- Each jug has two pivots between its swinging handle and a fixed ear. This piece makes one: 200,000 a year.
- Datum: the ear's inner face, with distances toward the jug's middle.
- Ear: 1.71 mm thick, with a 4.3 mm hole; its outside can be reached with a tool.
- Spring washer against the ear: bore 6.4 mm, and it must stay exactly 1.0 mm high to press with about 20 N.
- Handle strip next to it: 2.28 mm thick, with a 6.4 mm hole. It must turn freely through 186 degrees for years.
- The jug's lid passes 14 mm from the ear.
- Load: 100 N across the axis, at the middle of the strip.
- It must not work loose, and it gets rained on.

If the joint were simply squeezed tight, the washer would go flat and the handle would jam. A shoulder prevents that. It is 6 mm in diameter and 3.28 mm long, the strip plus the washer's 1.0 mm, and it stops against the ear however hard the tail is set.

The 4 mm tail passes through the ear. Its end is hollow, 2.8 mm in bore, so it rolls over at low force to 6.2 mm and covers the 4.3 mm hole all round. The hollow stops within the ear's thickness, so the tail is solid at the shoulder. There the load bends it with 100 N x 2.14 mm, or 34 MPa.

The head is 11 mm across and 1.5 mm thick, and ends 4.8 mm from the ear, well clear of the lid. Low-carbon C10C steel suits cold heading and rolling over; zinc plating keeps rust off.

The part in OpenSCAD (millimetres):

```openscad
/*
Pivot rivet, drawn with its tail already rolled over.

Z = 0 is the underside of the head, and Z runs outward from the jug's middle: the ear's inner face is at Z = 3.28.
*/

$fn = 96;

bail_t = 2.28;
ear_t = 1.71;
head_d = 11;
head_h = 1.5;
head_edge = 1.2;
shoulder_d = 6;
shoulder_edge = 0.3;
tail_d = 4;
rivet_fillet = 0.2;
hollow_d = 2.8;
hollow_depth = 0.8;
clinch_d = 6.2;
clinch_h = 0.7;
clinch_radius = 0.6;
washer_gap = 1;
rivet_shoulder = bail_t + washer_gap;
rivet_grip = rivet_shoulder + ear_t;

rivet_line = [
    [head_d / 2, -head_h, head_edge],
    [head_d / 2, 0, rivet_fillet],
    [shoulder_d / 2, 0, rivet_fillet],
    [shoulder_d / 2, rivet_shoulder, shoulder_edge],
    [tail_d / 2, rivet_shoulder, rivet_fillet]
];
clinch_line = [
    [tail_d / 2, rivet_grip, 0],
    [clinch_d / 2, rivet_grip, 0],
    [clinch_d / 2, rivet_grip + clinch_h, clinch_radius],
    [hollow_d / 2, rivet_grip + clinch_h, clinch_radius]
];
hollow_line = [[hollow_d / 2, rivet_grip - hollow_depth, hollow_depth]];

function point(corner) = [corner[0], corner[1]];
function toward(from, to) = (to - from) / norm(to - from);

// One square corner as an arc that starts on the side of "back" and ends on the side of "ahead".
function rounded_corner(corner, back, ahead, steps) =
    [for (i = [0:steps])
        let (a = 90 * i / steps)
        corner + back * (1 - sin(a)) + ahead * (1 - cos(a))];

// The line through square corners [x, z, radius], each rounded to its radius.
function rounded_line(corners) =
    let (last = len(corners) - 1)
    concat(
        [point(corners[0])],
        [for (i = [1:last - 1])
            let (
                corner = point(corners[i]),
                radius = corners[i][2],
                back = toward(corner, point(corners[i - 1])) * radius,
                ahead = toward(corner, point(corners[i + 1])) * radius
            )
            each (radius > 0 ? rounded_corner(corner, back, ahead, $fn / 4) : [corner])],
        [point(corners[last])]
    );

// The line through the corners, with both ends run in square to Z.
function to_axis(corners) =
    rounded_line(concat(
        [[0, corners[0][1], 0]],
        corners,
        [[0, corners[len(corners) - 1][1], 0]]
    ));

corners = concat(rivet_line, clinch_line, hollow_line);

rotate_extrude()
    polygon(to_axis(corners));
```
